If a powered glove loses power while gripping, the wearer frees the hand by pulling one cord. The cord draws this piece out, and two sleeves are let go together.

Interfaces:
- Two parallel sleeves, 12 mm across, axes 19.5 mm apart. Each has a groove 3.2 mm wide with an 8 mm core.
- A guide slot in the housing, 3.3 mm thick and 35.1 mm wide, square to the sleeves and open at the end from which the piece is drawn.
- A pull cord 2.5 mm thick, midway between the sleeves.

Each sleeve pushes along its axis with up to 194 N, but never both so hard at once: one serves to close the fingers, the other to open them. The piece must not fall out by itself, must come out by hand even then, and must be easy to spot and to put back. Ten a year.

One pull has to free both sleeves, so both forks are on one flat piece. It is laser-cut from 3 mm acetal sheet, which fits the grooves, slides easily under load and comes in red.

Each fork has a round seat of 8.2 mm for the 8 mm core. Its mouth narrows to 7.4 mm, so it snaps over the core and stays until pulled. A slot 4 mm wide runs back from each seat and leaves arms 3 mm thick, which spread by 0.3 mm each as the core passes. Flared tips lead the forks back on.

The forks are 15 mm wide, more than the sleeves, so they rest on the housing on both sides. Between core and rim a sleeve offers about 60 mm². Even if only a third of that bears, 194 N makes less than 10 MPa.

A yoke joins the forks, with a 4 mm eye in the middle for the cord, so that both come out evenly. Friction under full thrust sets the pull, which has to be measured.

CAD program (CadQuery, mm):

```python
"""Release clip. Two forks that snap into the sleeves' grooves, on a yoke with an eye for the pull cord: greased, some 20 N should draw it when idle, and about 60 N in the hardest grip; neither is measured yet."""

import cadquery as cq

SPOOL_GAP = 2.3
GROOVES = {"closing": (12, 1, 5), "opening": (10, 21, 24)}  # of the drive's wire drums, not of the sleeves: diameter, from, to; their middles set the forks' pitch
BLOCK_Y = (4.5, 41)
SPOOL_Y = BLOCK_Y[0] + SPOOL_GAP
LINE_Y = {name: SPOOL_Y + (start + end) / 2 for name, (_, start, end) in GROOVES.items()}
SLEEVE_GROOVE_D = 8
RELEASE_T = 3
RELEASE_PLAY = 0.2
RELEASE_LIP = 0.3
RELEASE_ARM, RELEASE_FLEX, RELEASE_TIP, RELEASE_EYE, RELEASE_EYE_D, RELEASE_W = 3, 11, 6, 15.5, 4, 15
FORK_PITCH = LINE_Y["opening"] - LINE_Y["closing"]

seat, lip, waist = (SLEEVE_GROOVE_D + RELEASE_PLAY) / 2, SLEEVE_GROOVE_D / 2 - RELEASE_LIP, SLEEVE_GROOVE_D / 4
outer, neck, yoke = RELEASE_W / 2, waist + RELEASE_ARM, RELEASE_EYE + RELEASE_EYE_D / 2 + RELEASE_ARM - RELEASE_FLEX
fork = (
    cq.Workplane("XY")
    .polyline([(-RELEASE_EYE, 0), (-RELEASE_EYE, neck), (-outer, neck), (-seat, outer), (RELEASE_TIP, outer - RELEASE_LIP), (RELEASE_TIP, seat + 0.5), (seat - 1, lip), (0, lip), (0, 0)])
    .close()
    .extrude(RELEASE_T)
    .mirror("XZ", union=True)
)
slot_x = (waist - RELEASE_FLEX) / 2
clip = (
    cq.Workplane("XY")
    .box(yoke, FORK_PITCH + 2 * neck, RELEASE_T, centered=(False, True, False))
    .translate((-RELEASE_FLEX - yoke, 0, 0))
    .edges("|Z and <X")
    .fillet(RELEASE_ARM)
    .union(fork.translate((0, -FORK_PITCH / 2, 0)))
    .union(fork.translate((0, FORK_PITCH / 2, 0)))
    .pushPoints([(0, -FORK_PITCH / 2), (0, FORK_PITCH / 2)])
    .circle(seat)
    .cutThruAll()
    .pushPoints([(slot_x, -FORK_PITCH / 2), (slot_x, FORK_PITCH / 2)])
    .slot2D(2 * abs(slot_x) + 2 * waist, 2 * waist)
    .cutThruAll()
    .pushPoints([(-RELEASE_EYE, 0)])
    .circle(RELEASE_EYE_D / 2)
    .cutThruAll()
)

result = clip
```
